- Blanks off the CF40 inlet of a vacuum pump for baking and transport; the user takes it off and discards it.
- Measured from its seal face: recess 48.3 mm, knife edge on 41.9 mm at 0.65 mm depth, 20° flank. Outside diameter 70 mm, six 6.7 mm holes on 58.7 mm.
- The bolts are M6 x 25 with 10 mm hexagon heads. They also pass through the 12.7 mm mating flange and fill 6 mm nuts.
- A copper pump-out tube, 14 mm outside and 10 mm inside, enters centrally from behind and ends 2.5 mm from the seal face.
- Loads: 7 kN a bolt; 1 bar; a 150 N knock on the tube's capped tip, 58 mm behind the seal face.
- Must stay tight through a 300 °C bake and months in store.
- 1,000 needed each year.

The bolts leave 25 − 12.7 − 6 = 6.3 mm for this flange, so it is 6 mm thick under their heads. That is thin for 7 kN a bolt: the recess is 1.8 mm deep at its wall and leaves 4.2 mm there.

The back therefore rises as a cone, from 69 mm across at the rim to 43 mm, 4.5 mm higher. Six 15 mm spot faces seat the bolt heads at the 6 mm level. Between them the cone stays as ribs, and the section at the recess wall is 7.8 mm there; at the spot faces it stays 4.2 mm. The hot flange still works close to yield there, so it needs a bake test. 316LN is chosen because it keeps more strength when hot than plain 316L.

The cone also gives the tube a socket 8 mm deep instead of 3.5 mm, which steadies it against a knock. The socket is 14.1 mm across, leaving 0.05 mm a side for braze. Turning makes everything but the holes and spot faces.

The part in FreeCAD (millimetres):

```python
"""Shipping flange."""

from math import radians, tan

import FreeCAD as App
import Part
from FreeCAD import Vector

CF_D = 70
CF_CIRCLE = 58.7
CF_HOLE = 6.7
CF_BOLTS = 6
RECESS_D, RECESS_DEPTH = 48.3, 1.2
KNIFE_D, KNIFE_DEPTH, KNIFE_ANGLE, KNIFE_BACK = 41.9, 0.65, 20, 0.2
CF_CHAMFER = 0.5
BLANK_T = 6
HUB_D, HUB_H, SPOT_FACE_D = 43, 4.5, 15  # the coned back ribs the thin flange between its bolts
BRAZE_PLAY = 0.1
TUBE_D = 14
TUBE_WALL = 2
TUBE_SOCKET = 8
AXIS = Vector(0, 0, 1)


def barrel(d, z0, z1):
    """One diameter of a round piece."""
    return Part.makeCylinder(d / 2, z1 - z0, Vector(0, 0, z0))


def bolt_circle(d, z0, z1):
    """One cylinder of diameter d at each bolt."""
    bolt = barrel(d, z0, z1).translated(Vector(CF_CIRCLE / 2, 0, 0))
    return [bolt.rotated(Vector(0, 0, 0), AXIS, i * 360 / CF_BOLTS) for i in range(CF_BOLTS)]


def knife_profile():
    """Radius and depth of the CF40 seal face, from the floor over the knife edge to the wall."""
    fall = (RECESS_D - KNIFE_D) / 2 * tan(radians(KNIFE_ANGLE))
    return [(KNIFE_D / 2 - KNIFE_BACK, -RECESS_DEPTH), (KNIFE_D / 2, -KNIFE_DEPTH), (RECESS_D / 2, -KNIFE_DEPTH - fall)]


def cf_flange(thickness):
    """CF40 blank with its seal face on z = 0."""
    blank = barrel(CF_D, -thickness, 0)
    blank = blank.makeChamfer(CF_CHAMFER, [e for e in blank.Edges if isinstance(e.Curve, Part.Circle)])
    profile = [(0, 0), (0, -RECESS_DEPTH), *knife_profile(), (RECESS_D / 2, 0), (0, 0)]
    face = Part.Face(Part.makePolygon([Vector(r, 0, z) for r, z in profile]))
    recess = face.revolve(Vector(0, 0, 0), AXIS, 360)
    return blank.cut(recess).cut(bolt_circle(CF_HOLE, -thickness, 0))


back = -BLANK_T - HUB_H
hub = Part.makeCone(HUB_D / 2, CF_D / 2 - CF_CHAMFER, HUB_H, Vector(0, 0, back))
hub = hub.cut(bolt_circle(SPOT_FACE_D, back, -BLANK_T))

flange = cf_flange(BLANK_T).fuse(hub).removeSplitter()
flange = flange.cut(barrel(TUBE_D - 2 * TUBE_WALL, back, 0))
flange = flange.cut(barrel(TUBE_D + BRAZE_PLAY, back, back + TUBE_SOCKET))

result = flange.removeSplitter()
Part.show(result)
```
